Three drive pins in each timber grapple have to be kept from turning and creeping out. At 400 grapples that makes 1,200 of these a year.

The part is welded to the face of a 12.7 mm lever plate, round the pin. From that face, the 44.92 mm pin stands out 24.5 mm, with an 11 mm cross hole at 12.5 mm. The lock is an M10 x 65 cap screw with a 16 mm head and a 2.2 mm washer. It must come out with an Allen key after years of mud.

The plate's rounded end has a 41 mm radius. At the tightest place a fixed housing stands 41.7 mm from the pin's axis, on the side away from the screw. Up to 92 kN reaches the plate through the pin. Branches and bark get in here. The bore is finished after welding.

Cast steel by the investment process gives the notch and ears for the screw in one piece, and it can be welded to the lever. Bore and thread follow after welding.

The body is round, 35 mm in radius, which clears the housing by 6.7 mm and, except at the corners of the ears, leaves a land on the plate for the weld. It is 25 mm high, so the pin's end lies half a millimetre below the face and can't be struck. Bored together with the plate, it adds to the pin's support: 92,000/(45 × 35.7) = 57 MPa, against 161 MPa on the plate alone. The pin's 1.5 mm end chamfer leaves 23 mm of the collar to bear.

The cross hole is at half height. It is 11 mm in the near wall, so the screw slides through, and M10 in the far wall. Ears on both sides of a 25 mm notch guard the inner part of the screw head; its last 6 mm stand out. The weld to the plate must be left out across the notch: the 18.1 mm washer comes within 3.5 mm of the plate, and a 6 mm fillet would hold it off its seat. A 1 mm lead-in at the mouth guides the pin in.

The model, in build123d:

```python
"""Pin collar."""

from build123d import *

BORE = 45  # H7
LEAD_IN = 1
COLLAR_R, COLLAR_H, COLLAR_EAR = 35, 25, 26
NOTCH_W, NOTCH_FLOOR, NOTCH_R = 25, 28.5, 3
SCREW_D = 10
SCREW_L = 65
SCREW_HOLE = 11


def rounded(corners):
    """A face through corners (x, y, radius)."""
    with BuildSketch() as face:
        Polygon(*[c[:2] for c in corners], align=None)
        for x, y, r in corners:
            if r:
                fillet(face.vertices().sort_by_distance((x, y, 0))[0], r)
    return face.sketch


def turned(profile):
    """A solid of revolution about z, from its half section (radius, z)."""
    with BuildPart() as body:
        with BuildSketch(Plane.XZ):
            Polygon(*profile, align=None)
        revolve(axis=Axis.Z)
    return body.part


def bored(at, along, d, depth):
    """A hole with a flat floor, or the length of a thread."""
    return Plane(at, z_dir=along) * turned([(0, 0), (d / 2, 0), (d / 2, depth), (0, depth)])


def countersunk(at, along, d):
    return Plane(at, z_dir=along) * turned([(0, 0), (d / 2, 0), (0, d / 2)])


def screw_notch(r):
    """Corners of the two ears and the notch between them, at the +x end of a boss of radius r."""
    return [(r, -COLLAR_EAR, 4), (r, -NOTCH_W / 2, 0), (NOTCH_FLOOR, -NOTCH_W / 2, NOTCH_R), (NOTCH_FLOOR, NOTCH_W / 2, NOTCH_R), (r, NOTCH_W / 2, 0), (r, COLLAR_EAR, 4)]


def boss_outline(r, body):
    """The round body, with ears that guard the cross screw."""
    ears = rounded([(0, -COLLAR_EAR, 0), *screw_notch(r), (0, COLLAR_EAR, 0)])
    with BuildSketch() as outline:
        add(body)
        with Locations((NOTCH_FLOOR, 0)):
            Rectangle(r, NOTCH_W, align=(Align.MIN, Align.CENTER), mode=Mode.SUBTRACT)
        add(ears)
    return outline.sketch


def collar_blank():
    with BuildSketch() as disc:
        Circle(COLLAR_R)
    outline = boss_outline(COLLAR_R, disc.sketch)
    with BuildPart() as blank:
        extrude(outline, amount=COLLAR_H, dir=(0, 0, 1))
    return blank.part


SCREW_REACH = SCREW_L + 2 * SCREW_D  # of drill and tap, which go right through
blank = collar_blank()
top = COLLAR_H
height = COLLAR_H / 2

mouth = (NOTCH_FLOOR, 0, height)
holes = [countersunk((0, 0, top), (0, 0, -1), BORE + 2 * LEAD_IN), bored(mouth, (-1, 0, 0), SCREW_HOLE, NOTCH_FLOOR), bored(mouth, (-1, 0, 0), SCREW_D, SCREW_REACH)]
with BuildPart() as boss:
    add(blank)
    Hole(BORE / 2)
    for hole in holes:
        add(hole, mode=Mode.SUBTRACT)

result = boss.part
```
